- Wanted: a board-mounted socket that lets a 2 mm meter probe reach a signal through an instrument's front panel.
- Datum: the board's front edge at its top face, on the socket's centre line.
- Panel: 2.5 mm thick, back face 2.5 mm in front of the edge, with a 4.2 mm hole 3.1 mm above the board.
- Neighbours of the same width stand at 5.08 mm pitch.
- A frame crosses above, 8.3 mm over the board, from the panel back to the board's edge.
- Board: 1.6 mm thick; one 1.2 mm plated hole 9.8 mm back and 1.27 mm to one side.
- The probe goes in 10 mm from the mouth. Its pull-out force should reach the panel, not only the solder joint.
- Soldered and washed; used at 10 to 45 °C.
- This card takes 600 a year; the type is also sold to other customers.

Because the type sells beyond this one card, a mould pays. The body is PA6, which insulates and is tough enough for a thin nose.

The nose is 3.6 mm in diameter, 0.3 mm clear of the panel's hole all round, and stands 2.2 mm proud. Its 2 mm bore is 10 mm deep and leaves a 0.8 mm wall.

The block behind is 5 mm wide, so neighbours miss each other by 0.08 mm, and 8 mm high. It butts on the panel's back, which takes the pull when a probe is withdrawn. Two 0.8 mm ribs on top would foul the frame, so they start 2.5 mm behind the board's edge.

A 1 mm round tail leaves the back and bends down into its hole, ending 1.2 mm below the board for soldering. Two heels lengthen the foot by 1.2 mm. They are kept to the sides because the tail comes down between them.

In a bore of plain PA6 the probe would stop 3.5 mm short of a tail held only in the block's back, and no signal would pass. So the tail is part of a brass contact that is moulded into the block. Its sleeve, 2 mm inside and 2.6 mm outside, lines the last 4.3 mm of the bore. It starts 1 mm inside the block, so the nose keeps its full wall at the root.

A flange, 4 mm in diameter and 1.5 mm thick, closes the sleeve, so the probe's tip lands on brass too. It reaches the tail, 1.27 mm to one side, and leaves 0.5 mm of PA6 at each side of the block. The tail is silver-soldered 1 mm deep into the flange, because soft solder would melt in the mould. The PA6 in front of the flange hands the probe's pull on to the panel.

The program draws PA6 and brass as one solid, because they leave the mould as one piece. The contact's outline doesn't show in it, so the contact is made to the sizes above.

The part in FreeCAD (millimetres):

```python
"""Test socket."""

import FreeCAD as App
import Part
from FreeCAD import Vector

GRID = 2.54
TAIL = 2.8
PANEL_T = 2.5
PANEL_GAP = 2.5
FACE_X = -PANEL_GAP - PANEL_T
UNIT_W = 5
UNIT_H = 8
UNIT_AXIS = 3.1
SOCKET_BACK = 8.3
SOCKET_PIN_X = 9.8
RIB_X = 2.5
LENS_D = 3.6
LENS_PROUD = 2.2
CHEEK_T = 0.7
HEEL_L = 1.2
HEEL_H = 2
SOCKET_TAIL_D = 1
PROBE_DEPTH = 10
SLEEVE_D = 2.6
SLEEVE_L = 4.3
FLANGE_D = 4
FLANGE_T = 1.5


def bent_lead(lead_r, radius, *way):
    """A lead that rises through the board to the first (x, z) of its way."""
    (foot, top), (end, _) = way
    rise = Part.makeCylinder(lead_r, top - radius + TAIL, Vector(foot, 0, -TAIL))
    profile = Part.Face(Part.Wire(Part.makeCircle(lead_r, Vector(foot, 0, top - radius))))
    bend = profile.revolve(Vector(foot - radius, 0, top - radius), Vector(0, -1, 0), 90)
    run = Part.makeCylinder(lead_r, foot - radius - end, Vector(end, 0, top), Vector(1, 0, 0))
    return rise.multiFuse([bend, run]).removeSplitter()


def unit_body(back):
    """The ribbed block behind the nose; it butts on the panel."""
    body = Part.makeBox(PANEL_GAP + back, UNIT_W, UNIT_H, Vector(-PANEL_GAP, -UNIT_W / 2, 0))
    ribs = [
        Part.makeBox(back - RIB_X, 0.8, 0.8, Vector(RIB_X, y - 0.4, UNIT_H))
        for y in (-1.5, 1.5)
    ]
    cheek_gap = UNIT_W - 2 * CHEEK_T
    recess = Part.makeBox(0.8, cheek_gap, UNIT_H - 2, Vector(back - 0.8, -cheek_gap / 2, 1))
    return body.multiFuse(ribs).cut(recess).removeSplitter()


body = unit_body(SOCKET_BACK)
mouth = Vector(FACE_X - LENS_PROUD, 0, UNIT_AXIS)
bore = Part.makeCylinder(1, PROBE_DEPTH, mouth, Vector(1, 0, 0))  # takes a 2 mm probe

# The brass contact: a flange closes the sleeve and holds the tail
floor = mouth + Vector(PROBE_DEPTH, 0, 0)
sleeve = Part.makeCylinder(SLEEVE_D / 2, SLEEVE_L, floor - Vector(SLEEVE_L, 0, 0), Vector(1, 0, 0))
flange = Part.makeCylinder(FLANGE_D / 2, FLANGE_T, floor, Vector(1, 0, 0))
tail_start = floor.x + FLANGE_T - SOCKET_TAIL_D
tail = bent_lead(SOCKET_TAIL_D / 2, SOCKET_TAIL_D, (SOCKET_PIN_X, UNIT_AXIS), (tail_start, UNIT_AXIS))
contact = sleeve.multiFuse([flange, tail.translated(Vector(0, GRID / 2, 0))])

socket = body.fuse(Part.makeCylinder(LENS_D / 2, LENS_PROUD + PANEL_T, mouth, Vector(1, 0, 0)))
heels = [
    Part.makeBox(HEEL_L, CHEEK_T, HEEL_H, Vector(SOCKET_BACK, y, 0))
    for y in (-UNIT_W / 2, UNIT_W / 2 - CHEEK_T)
]
# the contact is moulded in, so PA6 and brass make one solid; the bore is cut last, through both
socket = socket.multiFuse([contact] + heels).cut(bore).removeSplitter()

result = socket
Part.show(result)
```
